On the side rail of a pool robot, this piece carries one pivot of the lifting handle and one catch of the lid. x is measured from the robot's middle, z from the floor, y from the pivot. The pivot axis lies along x at z 239. An acetal cap of 14 mm outside and 9.9 mm bore, 15.2 mm deep, must be carried with its bore's end at x 172 and held by a 4.2 mm screw. It takes 150 N in any direction across its axis.

The frame's 3 mm wall has its outside at x 133 and its rim at z 229. Frame bosses end at x 143.2 and a side plate begins at x 149, with screws through both at y ±22, z 174. Neighbouring covers start at y ±34.6, and the lid ends at x 126.5. The lid's hook needs a 5.6 mm round to catch under, at z 213, from x 121 to 127. Sun and chlorine; 20,000 a year.

The piece is part of the sunlit outside and also a bracket, so it is one ASA moulding with 2.5 mm walls. It straddles the frame's wall like a saddle, which puts the lid's stud inside and the pivot outside without a joint between them.

The cap slides over a hollow post, 9.8 mm at its end and thicker toward its root. Four webs inside a round barrel support it out to x 156.5. With the load at the very tip the post sees 150 x 15.5 / 100 mm³ = 23 MPa, about half of what ASA bears.

From there the load goes into the outer wall. Two bosses on that wall fill the space to the side plate, so the two screws clamp it between plate and frame instead of pulling on plastic threads alone. Two 2.2 mm ribs at y ±19.5 stand on the frame's rim and stiffen the wall. The stud sits on a tongue that hangs from the inner lip. Post and stud point opposite ways, so the mould has two slides.

CAD program (CadQuery, mm):

```python
"""Knuckle."""

import math
import cadquery as cq

WALL = 2.5  # covers
FRAME_WALL = 3.0  # chassis and side plates
DRAFT = 0.6
CORNER = 1.2
ROOT = 0.8
PILOT, CLEAR, BOSS = 3.4, 4.6, 8.4  # 4.2 thread-forming screws: core hole, clearance hole, boss
BODY_HALF, BODY_EDGE = 145.5, 5
BODY_LINE = [(0, 256.4, 940), (186, 231, 18), (203, 160, 170), (201, 125, 7), (140, 112, 0)]
BODY_FALL = [(0, 22), (27, 9), (29, 0), (29, 3), (29, 0)]
KNUCKLE_HALF = 34
LID_SEAT = 2.6
LID_HALF = 126.5
PIVOT_Z = 239
KNUCKLE_X, KNUCKLE_END, KNUCKLE_R = 128.5, 157, 16
PIN_X = 172
POST_D = 9.8
KNUCKLE_FOOT = 166
KNUCKLE_SCREWS = [(-22, 174), (22, 174)]
KNUCKLE_RIBS, KNUCKLE_LIP_Z, TONGUE_HALF, TONGUE_Z = (-19.5, 19.5), 223, 13, 208
CABLE_X = 132.5
CABLE_Y = 28
NOTCH_HALF = 5
GRIP_LUG_X = 121
STUD_D = 5.6
STUD_Z = 213.2
FLOOR_Z, TUB_X, PLATE_X = 14, 131, 149


def outline(plane, w, points, inset=0.0):
    """A closed sketch through corners (u, v, radius), set in by inset, at w along the plane's normal."""
    corners = [cq.Vector(p[0], p[1]) for p in points]
    turn = math.copysign(1, sum(p.cross(q).z for p, q in zip(corners, corners[1:] + corners[:1])))
    runs = []
    for k, p in enumerate(corners):
        a, b = (p - corners[k - 1]).normalized(), (corners[(k + 1) % len(corners)] - p).normalized()
        bend = math.atan2(a.cross(b).z, a.dot(b))
        p = p + cq.Vector(-a.y - b.y, a.x + b.x) * (turn * inset / (1 + a.dot(b)))
        r = max(points[k][2] - inset * math.copysign(1, bend) * turn, 0.3) if len(points[k]) > 2 and points[k][2] else 0
        t = r * math.tan(abs(bend) / 2)
        run = [p - a * t, p + (b - a).normalized() * (r / math.cos(bend / 2) - r), p + b * t] if r else [p]
        runs.append([(q.x, q.y) for q in run])
    sketch = cq.Workplane(plane).workplane(offset=w).moveTo(*runs[0][0])
    for k, run in enumerate(runs):
        if k:
            sketch = sketch.lineTo(*run[0])
        if len(run) == 3:
            sketch = sketch.threePointArc(run[1], run[2])
    return sketch.close()


def both(half):
    """An outline from its half at u >= 0."""
    return list(half) + [(-p[0], *p[1:]) for p in reversed(half) if p[0]]


def rect(u0, u1, v0, v1, r=0):
    return [(u0, v0, r), (u1, v0, r), (u1, v1, r), (u0, v1, r)]


def taper(length, draft=DRAFT):
    return abs(length) * math.tan(math.radians(draft))


def prism(plane, points, a, b, draft=0.0):
    """An extrusion from a to b, which narrows toward b by the draft."""
    base = outline(plane, a, points)
    if draft:
        top = outline(plane, b, points, taper(b - a, draft))
        return cq.Workplane(obj=cq.Solid.makeLoft([base.val(), top.val()], True))
    return base.extrude(b - a)


def rod(at, a, b, d, draft=0.0):
    """A round boss or hole along x, of diameter d at a, which narrows toward b by the draft."""
    start, way = cq.Vector(a, *at), cq.Vector(b - a, 0, 0)
    if draft:
        return cq.Solid.makeCone(d / 2, d / 2 - taper(b - a, draft), abs(b - a), start, way)
    return cq.Solid.makeCylinder(d / 2, abs(b - a), start, way)


def turned(profile):
    """A profile (radius, place along the axis, corner radius) revolved about the pivot."""
    plane = cq.Plane(origin=(0, 0, PIVOT_Z), xDir=(0, 0, -1), normal=(0, -1, 0))
    return outline(plane, 0, profile).revolve(360, (0, 0), (0, 1))


def hollow(body, edge):
    """Whether the edge is a sharp inside corner of the body."""
    solid = body.solids().val()
    pair = edge.ancestors(solid, "Face").Faces()
    if len(pair) != 2:
        return False
    at = edge.positionAt(0.5)
    a, b = (face.normalAt(at) for face in pair)
    return math.degrees(a.getAngle(b)) > 20 and solid.isInside(at + (a - b).normalized() * 0.01)


def crown(depth):
    """The white body, running on past its sides."""
    def section(x):
        f = (x / BODY_HALF) ** 2
        line = [(y - dy * f, z - dz * f, r) for (y, z, r), (dy, dz) in zip(BODY_LINE, BODY_FALL)]
        return outline("YZ", x, both(line), depth).val()
    return cq.Workplane(obj=cq.Solid.makeLoft([section(x) for x in (-156, -78, 0, 78, 156)]))


def tub_x(z):
    """The outside of the chassis's side wall at that height."""
    return TUB_X + taper(z - FLOOR_Z)


def knuckle_body(depth):
    """A length of the body's side rail with the dome on it. It straddles the chassis's wall."""
    lip = lambda x, z: (x + (tub_x(z) - FRAME_WALL - x) * depth / WALL, z)  # its back lies on that wall
    foot = KNUCKLE_FOOT - depth
    sides = [lip(LID_HALF + 0.7, 260), lip(LID_HALF + 1.65, foot), (BODY_HALF + 0.3 - depth, foot), (BODY_HALF - 0.8 - depth, 260)]
    ends = both([(KNUCKLE_HALF - 0.8 + 2 * depth, 160), (KNUCKLE_HALF + 0.3 + 2 * depth, 260)])
    rail = crown(depth).intersect(prism("XZ", sides, -50, 50)).intersect(prism("YZ", ends, 120, 150))
    rail = (
        rail.edges()
        .filter(lambda e: e.BoundingBox().xmin > 140 and e.BoundingBox().zmin > 220)
        .fillet(BODY_EDGE - depth)
    )
    if depth == WALL:  # the inside corner behind its lip
        rail = (
            rail.edges()
            .filter(lambda e: e.BoundingBox().xmax < 135 and e.BoundingBox().zmin > 220)
            .fillet(CORNER)
        )
    x0, x1, r = KNUCKLE_X + depth, BODY_HALF + 2, KNUCKLE_R - depth
    dome = turned([(0, x0), (r, x0, r - 3), (r, x1), (0, x1)]).cut(prism("XY", rect(100, 170, -30, 30), 200, PIVOT_Z))
    flare = prism("XY", [(x0, -r, r - 3), (x1, -r), (x1, r), (x0, r, r - 3)], PIVOT_Z, PIVOT_Z - 12 - depth, -2)
    return rail.union(dome.union(flare).intersect(prism("XZ", [(x - 0.7, z) for x, z in sides], -30, 30)))


def cable_notch():
    """Not in this piece: only its twin on the robot's other side, drawn with cable = True, has this notch for the supply cable. It is open inward and to the rear, so that the cable is laid in with its plugs on."""
    return prism("XY", rect(115, CABLE_X + NOTCH_HALF, CABLE_Y - NOTCH_HALF, 45, 3), 215, 260, -DRAFT)


def knuckle_rib(y):
    """Stands on the chassis's rim and stiffens the outer wall."""
    slab = prism("XY", rect(120, 150, y - 1.1, y + 1.1), 245, 190, DRAFT)
    wall = prism("XZ", [(120, 180), (tub_x(230) + 0.7, 180), (tub_x(230) + 0.1, 235), (120, 235)], -40, 40)
    wall = wall.intersect(crown(LID_SEAT + WALL + 0.05))
    return slab.intersect(knuckle_body(WALL - 1)).cut(wall)


def rib_root(e):
    return abs(abs(e.positionAt(0.5).y) - KNUCKLE_RIBS[1]) < 2 and e.Length() > KNUCKLE_R


def web_root(e):
    at = e.positionAt(0.5)
    return BODY_HALF < e.BoundingBox().xmin < BODY_HALF + 0.4 and math.hypot(at.y, at.z - PIVOT_Z) < KNUCKLE_R - 2.8


def boss_root(e):
    return e.IsClosed() and e.positionAt(0.5).z < KNUCKLE_LIP_Z


cable = False

part = knuckle_body(0).cut(knuckle_body(WALL))

# the lip, with a tongue for the stud
tongue = both([(40, 150), (40, KNUCKLE_LIP_Z), (TONGUE_HALF + 1, KNUCKLE_LIP_Z), (TONGUE_HALF, TONGUE_Z, 4)])
part = part.cut(prism("YZ", tongue, 120, 135))

for y in KNUCKLE_RIBS:
    part = part.union(knuckle_rib(y))

barrel = turned([
    (0, BODY_HALF - 3.3),
    (KNUCKLE_R - 0.6, BODY_HALF - 3.3),
    (KNUCKLE_R - 0.9, KNUCKLE_END, 0.8),
    (KNUCKLE_R - 3.2, KNUCKLE_END),
    (KNUCKLE_R - 3.5, BODY_HALF + 0.3),
    (0, BODY_HALF + 0.3),
])
part = part.union(barrel.cut(knuckle_body(WALL - 0.3)))

part = part.union(rod((0, PIVOT_Z), PIN_X, BODY_HALF, POST_D, -DRAFT))  # post for the pivot pin
for u, v in ((1.1, 14), (14, 1.1)):  # webs from post to barrel
    part = part.union(prism("YZ", rect(-u, u, PIVOT_Z - v, PIVOT_Z + v), BODY_HALF, KNUCKLE_END - 0.5, 1))
part = part.cut(rod((0, PIVOT_Z), PIN_X, BODY_HALF + 0.5, PILOT + 0.1, DRAFT))

part = part.union(rod((0, STUD_Z), GRIP_LUG_X - 0.5, LID_HALF + 2, STUD_D, -DRAFT))  # the lid's hook lies under this stud
for at in KNUCKLE_SCREWS:
    part = part.union(rod(at, PLATE_X, BODY_HALF - 1, BOSS + 1, -1))

for root in (rib_root, web_root, boss_root):
    part = part.edges().filter(lambda e: root(e) and hollow(part, e)).fillet(ROOT)

for at in KNUCKLE_SCREWS:
    part = part.cut(rod(at, 140, PLATE_X, CLEAR))
if cable:
    part = part.cut(cable_notch())

result = part
```
